The top of a cart's hollow mast must be closed, and must carry a touchscreen and a guard for two emergency stop buttons. The datum is the centre of the mast.

- Mast: 150 x 70 mm outside, corner radius 15, with four M8 screw ports at ±50 and ±22.5.
- The screen's bracket has a flat 4 mm foot, which reaches over all four ports and ends 29 mm behind the centre. Two M6 x 12 screws hold it, at ±31 and 18 behind.
- A push of 200 N, 94 mm above this part, tips the bracket rearward.
- A guard of 3 mm aluminium sheet stands upright along three edges, and is joined for good.
- Cables up to 5 mm thick drop through, up to 16 mm either side of the centre and 21 behind it.
- 200 a year.

The bracket's foot lies over the mast screws, so their heads must sink below the surface. A countersink for M8 is 18 mm across and 4.5 mm deep. An 8 mm plate leaves 3.5 mm under it.

The same 8 mm holds the bracket's M6 threads without inserts. The push gives 200 N x 94 mm = 19 N m, and the bracket tips about its rear edge, only 11 mm behind the screws. Each is pulled with about 0.85 kN, over a full 8 mm of thread.

I choose 5052 because the guard is welded on and this alloy welds well. The countersinks are cut before that, and the weld runs along the outside: the guard stands only 0.5 mm from the rims of the rear two, where a usual 20.5 mm countersink would strike it. The threads are finished after welding.

The outline repeats the mast's, 150 x 70 mm with 15 mm corners, so there is no ledge. A 46 x 26 mm window behind the centre passes the cables and stays 5 mm clear of the threads. The blank is laser-cut.

The part in CadQuery (millimetres):

```python
"""Mast cap. Closes the mast behind the screen"""

import cadquery as cq

SIDES = (1, -1)  # left, right
ENDS = (-1, 1)  # front, rear
CORNERS = [(s, e) for e in ENDS for s in SIDES]
CLEAR = {3: 3.4, 4: 4.5, 5: 5.5, 6: 6.6, 8: 9}  # clearance holes, ISO 273
SUNK = {4: 9, 5: 11.2, 8: 18}  # countersinks for ISO 10642 heads
MAST_W = 150
MAST_D = 70
MAST_R = 15
MAST_PORTS = [(s * 50, e * 22.5) for s, e in CORNERS]
CAP_T, CAP_WINDOW = 8, (46, 26)
BRACKET_SCREW = (31, 18)


def bracket_screws():
    return [(s * BRACKET_SCREW[0], BRACKET_SCREW[1]) for s in SIDES]


window = (
    cq.Workplane("XY")
    .box(*CAP_WINDOW, CAP_T, centered=(True, False, False))
    .edges("|Z")
    .fillet(6)
)

cap = (
    cq.Workplane("XY")
    .box(MAST_W, MAST_D, CAP_T, centered=(True, True, False))
    .edges("|Z")
    .fillet(MAST_R)
    .cut(window)
    .faces(">Z")
    .workplane(origin=(0, 0, 0))
    .pushPoints(MAST_PORTS)
    .cskHole(CLEAR[8], SUNK[8], 90)
    .faces(">Z")
    .workplane(origin=(0, 0, 0))
    .pushPoints(bracket_screws())
    .hole(6)
)

result = cap
```
